An upright helium bottle, 10.1 kg empty and 11 kg with its gas, stands beside a flat sheet-metal wall in a spacecraft. A cradle at its foot carries its weight and the 10 g of launch; the piece wanted here steadies its top against 3 g sideways, in any direction. The bottle's axis is 112 mm from the wall. Its upper shoulder is the datum for height, and a boss 24.8 mm across rises 15 mm above it. The wall has M5 threads 40 mm above the shoulder, 25 mm to either side of the bottle's axis. One is needed a year.

Half the bottle's sideways load comes to its top: 11 kg x 29.4 / 2, about 160 N. An angle folded from 4 mm 5052-H32 sheet is enough, and for one piece it needs only the laser and the brake. The shelf is 80 wide and lies on the bottle's shoulder, with a 25 mm hole that drops over the boss. It runs 25 mm past the bottle's axis, which leaves 12.5 mm of metal outside the hole. The other leg is 60 high and takes the two M5 screws. When the bottle pulls away from the wall, the screws are 40 mm above the shelf, so the leg bends there with 6.4 N m, or about 35 MPa beside their holes. A load along the wall is harder on it. The shelf is stiff edge-on, but it twists the leg with 160 N x 112 mm, about 18 N m. Across the 50 mm between the screws that is 360 N, which pulls one half of the leg off the wall and bends it at its screw with 14.4 N m. On the 34.5 mm of sheet beside that hole this makes about 156 MPa at most, since the wall behind the leg and the leg's own stiffness in twist are left out. 5052-H32 yields at about 190 MPa, so it holds; soft 5052 would not.

CAD program (build123d, mm):

```python
"""Helium bracket. The wall is x = 0; the bottle's shoulder bears on z = 0."""

import math
from build123d import *

CLEAR = {2.5: 2.9, 3: 3.4, 4: 4.5, 5: 5.5, 6: 6.6}  # clearance holes, by thread
HELIUM_BOSS = 25
HELIUM_OUT = 112
HELIUM_BRACKET, HELIUM_SCREWS = (80, 60, 4), [(-25, 40), (25, 40)]  # width, leg, sheet


def polar(radius, angle):
    return radius * math.cos(math.radians(angle)), radius * math.sin(math.radians(angle))


def path(corners, close=False):
    """A line through the corners; a third number rounds that corner."""
    radii = [c[2] if len(c) > 2 else 0 for c in (corners if close else corners[1:-1])]
    with BuildLine() as line:
        FilletPolyline(*[c[:2] for c in corners], radius=radii, close=close)
    return Wire(line.edges())


def band(line, thickness):
    """The section of sheet that lies to the right of a line, upright in XZ."""
    with BuildSketch(Plane.XZ) as sketch:
        with BuildLine():
            add(line)
            offset(amount=thickness, side=Side.RIGHT)
        make_face()
    return sketch.sketch


def bent(corners, thickness):
    """The section of a bent strip, with inner radii of one thickness."""
    rounded = [corners[0]]
    for a, b, c in zip(corners, corners[1:], corners[2:]):
        left = (b[0] - a[0]) * (c[1] - b[1]) > (b[1] - a[1]) * (c[0] - b[0])
        rounded.append((*b, thickness if left else 2 * thickness))
    return band(path([*rounded, corners[-1]]), thickness)


def circles(spots, d, plane=Plane.XY):
    with BuildSketch(plane) as sketch:
        with Locations(*spots):
            Circle(d / 2)
    return sketch.sketch


def drill(spots, d, plane, depth):
    """Holes from a plane down into the piece that is being built."""
    extrude(circles(spots, d, plane), amount=depth, dir=-plane.z_dir, mode=Mode.SUBTRACT)


def level(z):
    return Plane.XY.offset(z)


def side(angle, reach, z=0):
    """An upright plane that looks outward at an angle; its y is the height."""
    return Plane((*polar(reach, angle), z), x_dir=(*polar(1, angle + 90), 0), z_dir=(*polar(1, angle), 0))


width, leg, t = HELIUM_BRACKET
with BuildPart() as bracket:
    extrude(bent([(HELIUM_OUT + HELIUM_BOSS, 0), (0, 0), (0, leg)], t), amount=width / 2, both=True)
    drill([(HELIUM_OUT, 0)], HELIUM_BOSS, level(t), t)
    drill(HELIUM_SCREWS, CLEAR[5], side(0, t), t)

result = bracket.part
```
